- Lower floor of a small indoor robot on two wheels and a caster. It carries 9 N over the 90 mm from axle to caster.
- Datum: underside, above the axle's middle; x across, y rearward, mm.
- Wheels: 64 diameter, 25 wide, mid-planes at x ±53, axle 11 below the datum.
- Each gearmotor touches the underside and hangs from two T-shaped plates, 3 thick. Their necks are 10 wide, centred on y 20.3, at x ±(11.5 to 14.5) and ±(33.5 to 36.5); their heads, 16 long, rest on top.
- M3 lock nuts, 5.5 across flats, sit inboard of x ±11.5 with their axes 2.25 below the underside, and need a spanner. Their screws' heads, 5.6 across and 2.4 high, sit outboard of x ±36.5 on the same axes, at y 20.3.
- M3 screws: posts (±39, -39) and (±33, 100); caster (±19, 90).
- A 3 x 1.6 tab enters from above at (0, -43.7).
- Fingers push two plugs up past the deck at (±10, 71).
- A board closes the rear at y 110.5.
- 2,000 a year.

Everything here is flat and full of openings, so I laser-cut it from 3 mm cast acrylic, 173 mm long and 110 wide with a round nose.

The wheels rise through the deck, so its sides are cut in to x ±38, 2.5 mm from the tyres. The outer holder slots run open into these wells, since a closed slot would leave a strip of only 1.35 mm, and the screw heads, which rise 0.55 mm above the underside, would hit it. The inner slots open into a 23 x 18 mm window, through which a spanner reaches the lock nuts. Each slot is 10.3 mm long, so the T's head still rests on sheet at both ends.

The weakest section is across those slots, two strips of 18.7 mm. With all 9 N midway between axle and caster, the moment is 9 x 90 / 4 = 203 N mm, and the stress 3.6 MPa.

A 40 x 22 mm window lets fingers through to the plugs. The tab's slot is 1.8 mm wide at its ends, which hold the tab by its faces, and 2.3 in the middle. Three more M3 holes lie in the nose.

The model, in OpenSCAD:

```openscad
// Lower deck.

$fn = 96;

MOTOR_X = 24;
CASE_W = 19;
MOUNT_AT = 20.3;
SHEET = 3;
DECK_W = 110;
TAIL_W = 80;
NOSE_Y = -65;
SHOULDER_Y = -42.5;
HIP_Y = 72;
TAIL_Y = 108;
WHEEL_WELL = [[DECK_W / 2, -39], [47, -39], [42, -33], [38, -33], [38, 36], [43, 41], [DECK_W / 2, 41]];
M3_HOLE = 3.4;
PLAY = 0.3;
FRONT_POST = [39, -39];
REAR_POST = [33, 100];
HOLDER_W = 10;
NUT_WINDOW = 18;
LEAD_WINDOW = [40, 22];
LEAD_Y = 71;
CASTER_Y = 90;
CASTER_PITCH = 38;
BOARD_T = 1.6;
FRONT_Y = -44.5;
TAB_W = 3;
TAB_SLOT = [TAB_W + PLAY, BOARD_T + 0.2];
TAB_SLOT_EYE = 2.3;
MOUNT_SCREWS = [[-20, -54], [0, -60], [20, -54]];

CORNER_R = 1.5;
TAIL_R = 3;
eps = 0.1;

// A point and its twin on the other side.
function both(p) = [[-p.x, p.y], p];

HOLDER_XS = [MOTOR_X - CASE_W / 2 - SHEET, MOTOR_X + CASE_W / 2];

// Points of an arc that starts at angle a and turns by the angle turn.
function arc(c, r, a, turn, n = 24) =
    [for (i = [0:n]) c + r * [cos(a + turn * i / n), sin(a + turn * i / n)]];

// The corner p between its neighbours a and b, rounded with radius r.
function rounded_corner(a, p, b, r) =
    r == 0 ? [p] :
    let (
        u = (a - p) / norm(a - p),
        v = (b - p) / norm(b - p),
        half = acos(u * v) / 2,
        c = p + (u + v) / norm(u + v) * r / sin(half),
        from = p + u * r / tan(half) - c,
        to = p + v * r / tan(half) - c
    )
    arc(c, r, atan2(from.y, from.x), atan2(cross(from, to), from * to));

function corner_radius(p) =
    p.y > TAIL_Y - 1 ? TAIL_R : p.x > TAIL_W / 2 ? CORNER_R : 0;

// Round nose, straight sides and tapered tail.
module deck_outline(notch = []) {
    side = concat(
        [[DECK_W / 2, SHOULDER_Y]],
        notch,
        [[DECK_W / 2, HIP_Y], [TAIL_W / 2, TAIL_Y], [-TAIL_W / 2, TAIL_Y]]
    );

    rise = SHOULDER_Y - NOSE_Y;
    nose_r = (pow(DECK_W / 2, 2) + pow(rise, 2)) / (2 * rise);
    nose_c = [0, NOSE_Y + nose_r];

    // the shoulder's rounding touches the nose arc from inside
    shoulder_x = DECK_W / 2 - CORNER_R;
    shoulder_c = [shoulder_x, nose_c.y - sqrt(pow(nose_r - CORNER_R, 2) - pow(shoulder_x, 2))];
    shoulder_a = atan2(shoulder_c.y - nose_c.y, shoulder_x);

    nose = arc(nose_c, nose_r, -180 - shoulder_a, 180 + 2 * shoulder_a, 120);
    right = concat(
        arc(shoulder_c, CORNER_R, shoulder_a, -shoulder_a),
        [for (i = [1:len(side) - 2])
            each rounded_corner(side[i - 1], side[i], side[i + 1], corner_radius(side[i]))]
    );

    polygon(concat(
        [for (i = [1:len(nose) - 2]) nose[i]],
        right,
        [for (i = [len(right) - 1:-1:0]) [-right[i].x, right[i].y]]
    ));
}

// Its ends hold a tab of the front bumper by its faces; the middle is as wide as a laser cut in this sheet must be.
module tab_slot() {
    square(TAB_SLOT, center = true);
    circle(d = TAB_SLOT_EYE);
}

module rounded_rectangle(size, r) {
    offset(r = r)
        square([size.x - 2 * r, size.y - 2 * r], center = true);
}

difference() {
    linear_extrude(SHEET)
        difference() {
            deck_outline(WHEEL_WELL);

            // inner holders
            for (p = both([HOLDER_XS[0] + SHEET / 2, MOUNT_AT]))
                translate(p)
                    square([SHEET + PLAY, HOLDER_W + PLAY], center = true);

            // outer holders
            for (p = both([HOLDER_XS[1] + SHEET, MOUNT_AT]))
                translate(p)
                    square([2 * SHEET + PLAY, HOLDER_W + PLAY], center = true);

            // room for a spanner at the upper nuts
            translate([0, MOUNT_AT])
                rounded_rectangle([2 * HOLDER_XS[0], NUT_WINDOW], 1.5);

            // fingers push the plugs of the motor leads up through here
            translate([0, LEAD_Y])
                rounded_rectangle(LEAD_WINDOW, 4);

            translate([0, FRONT_Y + BOARD_T / 2])
                tab_slot();
        }

    for (p = concat(both(FRONT_POST), both(REAR_POST), both([CASTER_PITCH / 2, CASTER_Y]), MOUNT_SCREWS))
        translate([p.x, p.y, -eps])
            cylinder(d = M3_HOLE, h = SHEET + 2 * eps);
}
```
